Please design the solder point for a thyristor's trigger wire. The wire is 1.4 mm across, carries 200 mA pulses, and may pull upwards with 9.8 N.

The part is brazed to an upright Kovar tube, 1.6 mm outside, at 730 °C. Datum: the tube's top end, on its axis. The part must not stand above it, because the tube's end is soldered shut later.

The tube stands 3.4 mm from the case's axis. The cap's edge is a live ring of 8.2 mm radius round that axis, 5.9 mm below the datum. Keep 3 mm of air to it. On the side towards the case's axis, 4.9 mm from the tube's axis, stands the main terminal's stem, 4.3 mm wide; crimping jaws need 1.2 mm between the two. Yearly quantity: 50,000.

The tag is Kovar strip, 0.3 mm thick, the same metal as the tube, so the braze isn't strained by heat. It is pierced, blanked and curled on a multi-slide.

The curl has a 1.7 mm bore, which leaves braze play, and wraps 240° with a 0.4 mm tail. That keeps the tag from slipping off the tube sideways before brazing, and its 2.3 mm outside leaves the jaws about 1.6 mm.

The flag points outwards, away from the main terminal. It ends in a 3 mm eye with a 1.6 mm hole, 3.2 mm from the tube's axis. The eye sits 0.3 mm above the flag's middle, so that its upper edge is level with the tube's top, which keeps it 3.2 mm from the cap's edge.

The flag stands on edge, 2.7 mm high at the root, so an upward pull of 9.8 N bends it with only 81 MPa. Pulled across its flat, it would bend.

The model, in FreeCAD:

```python
"""Gate tag. Its origin lies on the tube's axis, 1.8 mm below the tube's top end."""

import math

import FreeCAD as App
import Part
from FreeCAD import Vector

BRAZE_PLAY = 0.1  # on the diameter
GATE_TUBE_D = 1.6
TAG_T = 0.3
TAG_H = 2.7
TAG_BORE, TAG_CURL, TAG_TAIL = GATE_TUBE_D + BRAZE_PLAY, 240, 0.4
EYE_D, EYE_HOLE, EYE_OUT, EYE_UP = 3, 1.6, 3, 0.3


def tag_flag():
    """The tag's flat part, from the start of its curl to the eye."""
    eye = Vector(EYE_OUT, 0, EYE_UP)
    eye_r = EYE_D / 2
    fillet_r = 2 * TAG_T

    # The fillet touches the top edge and the outside of the eye
    rise = TAG_H / 2 + fillet_r - EYE_UP
    run = math.sqrt((eye_r + fillet_r) ** 2 - rise**2)
    center = eye + Vector(-run, 0, rise)
    to_eye = (eye - center).normalize()
    down = Vector(0, 0, -1)
    on_top = center + down * fillet_r
    on_eye = center + to_eye * fillet_r
    fillet_mid = center + (to_eye + down).normalize() * fillet_r

    low_start = Vector(0, 0, -TAG_H / 2)
    low_end = eye - Vector(0, 0, eye_r)
    top_start = Vector(0, 0, TAG_H / 2)
    outline = Part.Wire([
        Part.LineSegment(low_start, low_end).toShape(),
        Part.Arc(low_end, eye + Vector(eye_r, 0, 0), on_eye).toShape(),
        Part.Arc(on_eye, fillet_mid, on_top).toShape(),
        Part.LineSegment(on_top, top_start).toShape(),
        Part.LineSegment(top_start, low_start).toShape(),
    ])
    flag = Part.Face(outline).extrude(Vector(0, -TAG_T, 0))
    return flag.cut(Part.makeCylinder(EYE_HOLE / 2, TAG_T, eye, Vector(0, -1, 0)))


r = TAG_BORE / 2
section = Part.Face(Part.makePolygon([
    Vector(0, -r - TAG_T, -TAG_H / 2),
    Vector(0, -r, -TAG_H / 2),
    Vector(0, -r, TAG_H / 2),
    Vector(0, -r - TAG_T, TAG_H / 2),
    Vector(0, -r - TAG_T, -TAG_H / 2),
]))
curl = section.revolve(Vector(0, 0, 0), Vector(0, 0, -1), TAG_CURL)

# The tail runs straight on from the end of the curl
tail = Part.makeBox(TAG_T, TAG_TAIL, TAG_H, Vector(r, -TAG_TAIL, -TAG_H / 2))
tail = tail.rotated(Vector(0, 0, 0), Vector(0, 0, 1), 270 - TAG_CURL)

flag = tag_flag().translated(Vector(0, -r, 0))

result = curl.multiFuse([tail, flag]).removeSplitter()
Part.show(result)
```
